This is the upper half of a shower trap that lifts out by hand: water goes down through it into a cup, and its lower edge stays under water to block sewer gas. Heights are from the shoulder it lands on. Around it is a neck, 205 x 39 mm, below a slot of 215 x 49 mm in a 1.2 mm floor. A rubber ring, an oval 33.2 mm wide inside with end centres 166 mm apart, sits at -5.5 to -0.3 mm and presses on the neck. The cup's rim, the spill edge, is at -10 mm and its floor at -68.5 mm. Inside, the cup's back is rounded to 16.5 mm radius about centres 159 mm apart, and its front wall is 5.5 mm before the centre line. Lugs at its ends reach x = ±99.1 mm, 9 mm wide, down to -24 mm. The seal must be 50 mm deep, 40 l/min must flow, and an 8 mm ball must pass. 30,000 a year.

A 50 mm seal below a spill edge at -10 mm puts the tube's lower edge at -60 mm. The tube lies along the cup's back with 0.3 mm of play, and its front stands 3.2 mm behind the centre line. That leaves 8.7 mm for the water to rise. Inside, the way down is 9.1 mm at its tightest, about 1,580 mm².

It is polypropylene with 1.5 mm walls. Two webs in line with the flow tie back to front, so the long wall does not give way behind the rubber ring. The rim is 213.6 x 47.6 mm and lies flush with the floor.

Catches at the ends hook 1.4 mm under the cup's lugs. In the neck they have 0.85 mm of room when centred, before their corners meet its round ends, so they cannot both open until the trap is out. Spacers at x = ±45 mm hold the cup's front off the tube, and a tab at each end is the grip.

The ring's groove needs split cavities, so a seam crosses it at both ends. It must stay under 0.05 mm.

The part in CadQuery (millimetres):

```python
"""Dip tube. The tube nests in the cup's back and ends, so that the catches bear only the cup's weight; in the neck they have no room to open."""

from math import radians, tan
import cadquery as cq

DRAFT, FINE_DRAFT = 1, 0.5
FINE_SLOPE = tan(radians(FINE_DRAFT))
PLAY = 0.2
SPAN = 166
TRAP_WALL, WATER_SEAL, SPILL_Z, UNDER_GAP = 1.5, 50, -10, 8.5
CUP_R = 18
CUP_SPAN = 159
CUP_FRONT = -7
CUP_PLAY = 0.3
TUBE_FRONT = 3.2
TUBE_CORNER = 3
HEAD_R, HEAD_SPAN, BEAD_R, BEAD_Z, RIM_R, RIM_ROOT, RIM_TOP = 16.6, 164, 18.2, -7, 23.8, -0.3, 1.2
LUG, LUG_H, CATCH_W, CATCH_T, CATCH_NOSE = 1.6, 14, 9, 2, 5
SPACER_X, SPACER_H, SPACER_T, TAB_W, TAB_H, TAB_LIP = 45, 32, 1.8, 12, 8, 5
WEBS, WEB_PITCH, WEB_T = 2, 64, 1
TUBE_R, TUBE_Z = CUP_R - TRAP_WALL - CUP_PLAY, SPILL_Z - WATER_SEAL
CUP_END, TAB_X = CUP_SPAN / 2 + CUP_R, SPAN / 2 + BEAD_R


def oval(points, span=SPAN):
    """A section of (half width, z) points, run round an oval."""
    outline = cq.Workplane("YZ", origin=(span / 2, 0, 0)).polyline(points).close()
    side = outline.extrude(-span / 2)
    turn = cq.Workplane("YZ", origin=(span / 2, 0, 0)).polyline(points).close().revolve(90, (0, 0, 0), (0, -1, 0))
    return side.union(turn).mirror("YZ", union=True).mirror("XZ", union=True)


def flat_slot(radius, front, corner, span, z):
    """A slot cut off along its front, with rounded front corners."""
    return (
        cq.Sketch()
        .slot(span, 2 * radius)
        .push([(0, front - radius)])
        .rect(span + 4 * radius, 2 * radius, mode="s")
        .reset()
        .vertices("<Y")
        .fillet(corner)
        .reset()
        .moved(cq.Location((0, 0, z)))
    )


def flatted(radius, front, corner, top, bottom, span=CUP_SPAN, foot=0):
    """An oval with a flat front, which narrows from top to bottom; foot rounds its lower edge."""
    inset = (top - bottom) * FINE_SLOPE
    form = (
        cq.Workplane("XY")
        .placeSketch(
            flat_slot(radius, front, corner, span, top),
            flat_slot(radius - inset, front + inset, corner - inset, span, bottom),
        )
        .loft()
    )
    if foot:
        form = form.faces("<Z").edges().fillet(foot)
    return form


def plate(x, thickness, top, slope):
    """An upright plate across the tube, down to its end; each side leans out by the slope."""
    half, foot = thickness / 2, thickness / 2 + (top - TUBE_Z) * slope
    return (
        cq.Workplane("XZ")
        .polyline([(x - half, top), (x - foot, TUBE_Z), (x + foot, TUBE_Z), (x + half, top)])
        .close()
        .extrude(CUP_R, both=True)
    )


def drafted(points, width):
    """An outline of (x, z) points, extruded to both sides with draft."""
    middle = cq.Wire.makePolygon([(x, 0, z) for x, z in points], close=True)
    side = middle.offset2D(-width / 2 * tan(radians(DRAFT)), "intersection")[0]
    half = cq.Solid.makeLoft([middle, side.moved(cq.Location((0, -width / 2, 0)))], True)
    return cq.Workplane(obj=half).mirror("XZ", union=True)


def tube_form(inset):
    return flatted(TUBE_R - inset, TUBE_FRONT + inset, TUBE_CORNER - inset, BEAD_Z + inset, TUBE_Z)


def tube_room():
    """The way down, under its wider mouth. Webs in line with the flow tie the back wall to the front, so that it backs the seal."""
    room = tube_form(TRAP_WALL).union(
        flatted(HEAD_R - TRAP_WALL, TUBE_FRONT + TRAP_WALL - PLAY, 1, RIM_TOP, BEAD_Z + TRAP_WALL, HEAD_SPAN)
    )
    for i in range(WEBS):
        room = room.cut(plate((i - (WEBS - 1) / 2) * WEB_PITCH, WEB_T, RIM_TOP, FINE_SLOPE))
    return room


def spill_room():
    """The hollow under the head, through which the water passes over the cup's front."""
    room = flatted(HEAD_R - TRAP_WALL, PLAY - TUBE_FRONT, 2, -BEAD_Z, -RIM_ROOT, HEAD_SPAN, foot=1)
    return room.rotate((0, 0, 0), (1, 0, 0), 180)


stop, bead_top, inside, end = SPILL_Z + CUP_PLAY, BEAD_Z + TRAP_WALL, CUP_FRONT + TRAP_WALL + CUP_PLAY, SPILL_Z - SPACER_H
arm, hook, lip = CUP_END + LUG + PLAY / 2, SPILL_Z - LUG_H, TAB_H - TRAP_WALL

# Drafted spacer that keeps the cup's front off the tube and stops on its rim
spacer = (
    cq.Workplane("YZ", origin=(SPACER_X, 0, 0))
    .polyline([(TUBE_FRONT + 1, 0), (TUBE_FRONT + 1, end - UNDER_GAP), (inside + SPACER_H * FINE_SLOPE, end),
               (inside, stop), (CUP_FRONT, stop), (CUP_FRONT - PLAY, 0)])
    .close()
    .extrude(1, both=True)
    .intersect(plate(SPACER_X, SPACER_T, 0, -FINE_SLOPE))
)
# Catch with a lead-in, and lifting tab
catch = drafted([(arm, bead_top), (arm, hook), (arm - LUG, hook), (arm - LUG, hook - 1), (arm + 0.4, hook - CATCH_NOSE),
                 (arm + CATCH_T - 1, hook - CATCH_NOSE), (arm + CATCH_T, hook), (arm + CATCH_T, bead_top)], CATCH_W)
tab = drafted([(TAB_X, 1), (TAB_X + 1.8, 1), (TAB_X + 1.8, lip), (TAB_X + TAB_LIP, lip), (TAB_X + TAB_LIP, TAB_H),
               (TAB_X + PLAY, TAB_H)], TAB_W)
fittings = spacer.union(catch).union(tab).mirror("YZ", union=True)

# Head with the seal's groove and the rim
head = oval([(0, BEAD_Z), (BEAD_R, BEAD_Z), (BEAD_R, bead_top), (HEAD_R, bead_top), (HEAD_R, RIM_ROOT), (RIM_R, 0.1),
             (RIM_R, RIM_TOP), (0, RIM_TOP)])
tube = head.cut(spill_room()).union(tube_form(0)).union(fittings).cut(tube_room())

result = tube
```
